Sprung steel rails press on the tops of roll cages while a truck drives. Each rail needs a soft face, so that the cages neither rattle nor slip. That makes 180 a year.

Datum is the middle one of three M8 lock nuts under the rail. The other two sit 300 mm to either side. The nuts stand 10 mm down with their screws' ends, are 13 mm across flats, and must stay within reach of a socket. The rail's flat underside is 56 mm wide and runs at least 430 mm both ways. Cage frames of 20 mm tube cross it 395 mm toward the tip, and 5 and 74 mm toward the body; the face must meet all three.

The rail presses with 108 N in normal use and 184 N at the end of its travel. This force is centred on the middle nut, and the cage with the first two of those frames may ride alone. The cage tops must meet the face 12 mm below the rail. It is wet and near freezing.

Grip on wet tube and quiet running both point to rubber, and it stays soft at a few degrees above zero. A flat strip cut from sheet is enough, so there is no mould to pay for. It is glued to the rail's underside once the nuts are tight.

The thickness is the given 12 mm, and it also hides the nuts: their screws end 2 mm above the pad's face, so no cage tube touches steel. Pressure is low. The worst case is the tip cage alone: nearly all of the 184 N then falls on the frame beside the middle nut. On the 700 mm² of rubber under that tube this is 0.26 MPa. It squeezes rubber of 60 Shore A (some 3.6 MPa) by nearly 1 mm, about half of the 2 mm that keep the tube off the screw.

It is 50 mm wide, 3 mm inside the rail's flat on each side, and 810 mm long, from 425 mm tipward to 385 mm bodyward. All three frames land on it. Holes of 22 mm let a socket onto the nuts; the tube beside the middle nut still bears on 14 mm of rubber at either side of the hole.

The model, in build123d:

```python
"""Hold-down pad. The middle nut is at x = -550, the body lies toward +x, and z = 0 is the rail's underside."""

from build123d import *

BEAM_TIP = -985
PAD_END = -165
PAD_H = 12
RAIL_PINS_X = (-850, -250)
TRIP_X = -550
X, Y, Z = Vector(1, 0, 0), Vector(0, 1, 0), Vector(0, 0, 1)
CUT = Mode.SUBTRACT


def at(point, z=Z, x=None):
    """The place whose z axis points along z."""
    z = Vector(z)
    return Plane(Vector(point), x if x is not None else (Y if abs(z.X) > 0.9 else X - z * z.X), z).location


def outline(corners, radius=0.0):
    """A closed sketch through the corners. A third number rounds that corner, radius all others."""
    with BuildSketch() as sketch:
        Polygon(*[c[:2] for c in corners], align=None)
        for corner in corners:
            if r := corner[2] if len(corner) > 2 else radius:
                fillet(sketch.vertices().sort_by_distance((*corner[:2], 0))[0], r)
    return sketch.sketch


def oblong(x0, x1, y0, y1, radius=0.0):
    return outline([(x0, y0), (x1, y0), (x1, y1), (x0, y1)], radius)


def raise_up(sketch, start, end, plane=Plane.XY, mode=Mode.ADD):
    """Extrudes the sketch from start to end along the plane's normal."""
    extrude(plane.offset(start) * sketch, end - start, plane.z_dir, mode=mode)


def block(x0, x1, y0, y1, z0, z1, radius=0.0, mode=Mode.ADD):
    raise_up(oblong(x0, x1, y0, y1, radius), z0, z1, mode=mode)


def pegs(diameter, spots, along, length, mode=Mode.ADD):
    with Locations(*[at(spot, along) for spot in spots]):
        Cylinder(diameter / 2, length, align=(Align.CENTER, Align.CENTER, Align.MIN), mode=mode)


def holes(diameter, spots, along, depth):
    pegs(diameter, spots, along, depth, CUT)


with BuildPart() as pad:
    block(BEAM_TIP + 10, PAD_END, -25, 25, -PAD_H, 0, 3)
    holes(22, [(x, 0, 0) for x in (*RAIL_PINS_X, TRIP_X)], -Z, PAD_H)

result = pad.part
```
